The swing arm of a robot's wheel rocks a few degrees about this part, which sits beside the wheel in dust and splash.

- It stands between two steel faces that an M12 screw pulls together. A washer picked at assembly makes up the gap, so the length is free.
- The arm runs on two flanged bronze bushes with graphite plugs, 20 mm bore, never greased. Over both flanges it measures 54 mm.
- The arm must stay free when the screw is tight, with less than 0.5 mm of end play.
- The bushes' middles are 28 mm apart, centred in the length. The wheel twists the arm with up to 294 N m, which they pass on as a couple.

Quantity: 200 a year.

If the screw clamped the bushes, the arm would seize. So the sleeve is slightly longer than the arm: 54.4 mm against 54, which leaves 0.4 mm of end play while the clamp force goes through the sleeve.

The outside is 19.94 mm, 0.06 mm under the bushes' bore, and the 12.5 mm bore clears the M12 screw. The couple gives 294 / 0.0544 = 5.4 kN at each end. That acts 13.2 mm from a bush's middle, so 71 N m bends the tube, and its section modulus of 658 mm³ makes that 108 MPa. The clamp force presses on the same tube: an M12 screw of class 8.8, fully tightened, pulls with about 40 kN, which on 190 mm² is 211 MPa. Together they make 319 MPa.

Ungreased bushes need a clean surface. Plain steel would rust here, and a coating would wear through, so it has to be stainless. Soft 303 turns well but yields at about 240 MPa, 79 MPa too little: the sleeve would be squeezed shorter and the screw would lose its clamp. So I took 17-4PH stainless, which yields at 725 MPa when aged to H1150, 2.3 times the stress here. It is turned from bar that is already aged, because ageing shrinks the steel slightly. The sleeve is a plain turned part with small chamfers that lead it into the bushes.

CAD program (build123d, mm):

```python
"""Pivot sleeve, turned from 17-4PH stainless steel bar in condition H1150."""

from types import SimpleNamespace as Sizes
from build123d import *

CLEAR = {2: 2.4, 3: 3.4, 4: 4.5, 5: 5.5, 6: 6.6, 8: 9, 10: 11, 12: 12.5}
WEB_Y = 120
SWING_T = 48
BUSH = Sizes(bore=20, d=26, length=20, collar=32, flange=3)
SWING_Y = WEB_Y + BUSH.flange + 0.2
PIVOT_END = SWING_Y + SWING_T + BUSH.flange + 0.2


def broken(profile, size=0.4):
    """A turned profile (r, z) with a lead-in chamfer on each square outside corner."""
    points = [Vector(*p) for p in profile]
    sense = sum(a.cross(b).Z for a, b in zip(points, points[1:] + points[:1]))
    out = []
    for a, p, b in zip(points[-1:] + points, points, points[1:] + points[:1]):
        u, v = (p - a).normalized(), (b - p).normalized()
        c = min(size, 0.4 * (p - a).length, 0.4 * (b - p).length)
        out += [p - u * c, p + v * c] if p.X and u.cross(v).Z * sense > 0 and abs(u.dot(v)) < 0.01 else [p]
    return [(round(p.X, 3), round(p.Y, 3)) for p in out]


def ring(bore, d, z0, z1):
    return [(bore / 2, z0), (d / 2, z0), (d / 2, z1), (bore / 2, z1)]


def half_section(profile):
    return Face(Wire.make_polygon([(r, 0, z) for r, z in profile]))


def turn(profile, mode=Mode.ADD):
    revolve(half_section(profile), Axis.Z, mode=mode)


def pivot_sleeve_profile():
    return broken(ring(CLEAR[12], BUSH.bore - 0.06, 0, PIVOT_END - WEB_Y))


profile = pivot_sleeve_profile()

with BuildPart() as piece:
    turn(profile)

result = piece.part
```
